The lower aft corner of a 2.2 m² sail is tied to the end of the boom. All the pull there enters through one eyelet, and the single cloth would tear. Design the reinforcement sewn onto the corner.

Datum: the sail's corner, x forward, y up.

- Eyelet centre at x 33, y 26 mm; it needs a hole of about 11 mm through all layers.
- The aft edge is straight and leans 15 degrees forward of vertical.
- The lower edge leaves the corner forward, falling at 8 degrees, and curves gently upwards at a radius of 3.99 m.
- The sail is 0.5 mm polyester cloth, and must still fold and set smoothly.
- Pull at the eyelet: up to 400 N.
- Sun, salt and constant flapping.
- Two sails a year.

A patch of the sail's own 0.5 mm polyester stretches and ages with it, and doubles the cloth under the eyelet. Something stiffer would leave a hard line where the sail creases and cracks.

The free edge is an arc of 190 mm radius about the corner. The sides there enclose about 82 degrees, so the arc is some 271 mm long, and 400 N passes into the single cloth at about 1.5 N/mm. A straight edge across the corner would lie nearer the eyelet at its middle and load the cloth there more.

The other two edges follow the sail exactly, so they can be sewn in one line with it. A 10.9 mm hole is cut for the eyelet, so the layers line up on it during sewing. A laser cuts the outline and melts the edge, so it does not fray and needs no hem.

CAD program (build123d, mm):

```python
"""Clew patch, drawn in the whole sail's frame: x runs aft, y up, and the corner that is the brief's datum lies at CLEW, (1405, 562)."""

from functools import cache
from build123d import *

MAST_H = 2835
CLOTH_T = 0.5
SLEEVE_W = 40
TACK, HEAD, PEAK, CLEW = (20, 600), (20, 2680), (555, 2665), (1405, 562)
UPPER_LEECH, LOWER_LEECH, FOOT_ROUND = (895, 2105), (1175, 1410), (730, 520)
PATCHES = {"tack": (TACK, 180), "head": (HEAD, 195), "clew": (CLEW, 190), "peak": (PEAK, 150)}
TACK_EYE = (54, 622)
HEAD_EYE = (54, 2655)
CLEW_EYE = (1372, 588)
EYELET_D = 10
CUT, KEEP = Mode.SUBTRACT, Mode.INTERSECT


@cache
def sail_plan():
    with BuildSketch() as plan:
        with BuildLine():
            Polyline(TACK, HEAD, PEAK, UPPER_LEECH, LOWER_LEECH, CLEW)
            ThreePointArc(CLEW, FOOT_ROUND, TACK)
        make_face()
        with Locations(TACK_EYE, HEAD_EYE, CLEW_EYE):
            Circle(EYELET_D / 2 + 0.45, mode=CUT)
    return plan.sketch


@cache
def behind_sleeve():
    with BuildSketch() as cloth:
        add(sail_plan())
        Rectangle(2 * SLEEVE_W + 1, 2 * MAST_H, mode=CUT)
    return cloth.sketch


corner = "clew"

centre, radius = PATCHES[corner]
with BuildPart() as patch:
    with BuildSketch():
        with Locations(centre):
            Circle(radius)
        add(behind_sleeve(), mode=KEEP)
    extrude(amount=CLOTH_T)

result = patch.part
```
